A small cargo vehicle has a box hull closed by a flat lid. Along each side wall, something must carry the lid's foam seal.

- Heights are from the closed lid's underside, lengths from the deck's front edge.
- It fixes to the flat inner face of a 21 mm plywood wall.
- Its top is level, 6.7 mm down. The foam is 12 mm wide, with its middle 9 mm from the wall.
- A cross strip at the front leaves room from 26.3 mm on; one at the tail begins at 1,104 mm.
- Two ribs, at 401 to 419 mm and 681 to 699 mm, are notched for it: 19 mm out from the wall and 37.7 mm down.
- The lid bears on the ribs, so the load here is only the squeezed foam.
- Damp, muddy use; 600 a year.

The load is slight, so this can be a plain strip of 18 mm plywood, sawn 30 mm high and 1,077.5 mm long. It glues well to the wall and needs only a saw, a drilling jig and paint. Bare sawn edges would soak up water and swell, so all but the glued faces are painted before the foam goes on. The section leaves 1 mm in the ribs' notches, both outward and below. The foam lies from 3 to 15 mm off the wall, fully on the 18 mm top.

Four 5.5 mm holes, 210 and 480 mm each side of the middle, take screws that clamp the strip while the glue sets. The nearest one is 46 mm from a rib, so a driver reaches it. The holes are symmetrical, so the same strip fits both walls.

The model, in CadQuery:

```python
"""Side ledge. The origin is the middle of the face on the wall, 565.25 mm from the deck's front edge and 21.7 mm below the closed lid's underside.
x runs along the strip to the tail, y across its height, and z away from the wall."""

import cadquery as cq

DECK_L = 1140  # from the deck's front edge to the tail's outer face
PLY = 18
TAIL_Y = DECK_L - PLY
LEDGE_H = 30
LEDGE_Y0 = 26.5
LEDGE_Y1 = TAIL_Y - PLY
SIDE_LEDGE_HOLES = (-480, -210, 210, 480)
ANGLE_HOLE = 5.5
length = LEDGE_Y1 - LEDGE_Y0
holes = SIDE_LEDGE_HOLES

result = (
    cq.Workplane("XY")
    .rect(length, LEDGE_H)
    .pushPoints([(x, 0) for x in holes])
    .circle(ANGLE_HOLE / 2)
    .extrude(PLY)
)
```
